- Houses a battery-powered vacuum alarm on the front of a lifter.
- Datum: middle of its back; x across, y up, z forward.
- It sits in a steel channel 82 mm wide inside, in a space 130 mm high. Four M4 studs at (±22, ±50) stand 9.5 mm out of the channel.
- Inside: a 58 x 50 mm board, holes at ±25 and ±21 mm from its middle, parts up to 10 mm high; a 9 V block in a holder 55.5 x 29.5 mm with two screws 30 mm apart.
- A removable lid carries a sounder that reaches 11 mm into the case. Four M3 screws, opened for battery changes.
- Left side: a 7 mm push button and a grommet in an 8 mm hole for a vacuum tube. The channel's sides stand 57.5 mm forward; button and tube pass the left one in a notch from y = -39.5 to -0.5, open to the front from z = 31.5. Back: the same grommet for two leads, which come through a 12 mm hole in the channel at (-8, 50).
- Indoors, dust, knocks. 200 a year.

At 200 a year a printed ABS case avoids a mould. It prints on its flat back with the open side up, so the posts and bosses grow straight from the floor.

It measures 76 x 118 mm, which leaves 3 mm on each side in the channel. The board lies low and the battery above it. The 49.5 mm depth lets the sounder hang over the board and leaves room for leads.

Walls are 2.5 mm. Board and holder stand on 7 mm bosses with 2.3 mm pilot holes for tapping screws. The holes stop 1 mm short of the back, so it stays closed.

The lid is opened for every battery, and screws cut straight into ABS would soon strip. Four corner posts, 9 mm square, therefore take threaded brass inserts. The stud holes are 4.5 mm. Button and tube enter on the left, 39.5 mm above the back, clear of the board.

The model, in CadQuery:

```python
"""Alarm case."""

import cadquery as cq

CLEAR = {3: 3.4, 4: 4.5, 5: 5.5, 6: 6.6, 8: 9, 10: 11}
BOX_W = 76
BOX_H = 118
BOX_D = 49.5
BOX_WALL = 2.5
BOX_R = 4
LID_SCREW = (33, 53)
POST_D = 9
INSERT_D = 4
INSERT_L = 6
BOX_STUD = (22, 50)
BOX_STUD_D = 4
SIDE_Z, GROMMET_Y, GROMMET_D, BUTTON_Y, BUTTON_D = 39.5, -23.5, 8, -9.5, 7
LEAD_AT = (-8, 50)  # where the two leads come through the back
BOARD_Y = -15
BOARD_SCREW = (25, 21)
BOSS_D = 7
BOSS_H = 7
PILOT_D, PILOT_DEPTH = 2.3, 8.5  # for tapping screws 2.9 x 9.5
HOLDER_Y = 29
HOLDER_SCREW_X = 15
BOARD_Z = HOLDER_Z = BOX_WALL + BOSS_H


def grid(x, y):
    """The four places at +-x, +-y."""
    return [(i * x, j * y) for j in (-1, 1) for i in (-1, 1)]


posts = (
    cq.Workplane("XY", origin=(0, 0, BOX_WALL))
    .pushPoints(grid(*LID_SCREW))
    .rect(POST_D, POST_D)
    .extrude(BOX_D)
    .edges("|Z")
    .fillet(1)
)
cavity = (
    cq.Workplane("XY", origin=(0, 0, BOX_WALL))
    .rect(BOX_W - 2 * BOX_WALL, BOX_H - 2 * BOX_WALL)
    .extrude(BOX_D)
    .cut(posts)
)

part = (
    cq.Workplane("XY")
    .rect(BOX_W, BOX_H)
    .extrude(BOX_D)
    .edges("|Z")
    .fillet(BOX_R)
    .cut(cavity)
)
part = (
    part.copyWorkplane(cq.Workplane("XY", origin=(0, 0, BOX_D)))
    .pushPoints(grid(*LID_SCREW))
    .hole(INSERT_D, INSERT_L + 2)
    .pushPoints(grid(*BOX_STUD))
    .hole(CLEAR[BOX_STUD_D])
    .pushPoints([LEAD_AT])
    .hole(GROMMET_D)
)
part = (
    part.copyWorkplane(cq.Workplane("XY", origin=(0, BOARD_Y, BOARD_Z)))
    .pushPoints(grid(*BOARD_SCREW))
    .circle(BOSS_D / 2)
    .extrude(-BOSS_H)
    .pushPoints(grid(*BOARD_SCREW))
    .hole(PILOT_D, PILOT_DEPTH)
)
holder_screws = [(side * HOLDER_SCREW_X, 0) for side in (-1, 1)]
part = (
    part.copyWorkplane(cq.Workplane("XY", origin=(0, HOLDER_Y, HOLDER_Z)))
    .pushPoints(holder_screws)
    .circle(BOSS_D / 2 + 2)
    .extrude(-BOSS_H)
    .pushPoints(holder_screws)
    .hole(PILOT_D, PILOT_DEPTH)
)
for y, d in ((GROMMET_Y, GROMMET_D), (BUTTON_Y, BUTTON_D + 0.3)):
    part = part.cut(
        cq.Workplane("YZ", origin=(-BOX_W / 2, y, SIDE_Z)).circle(d / 2).extrude(BOX_WALL)
    )

result = part
```
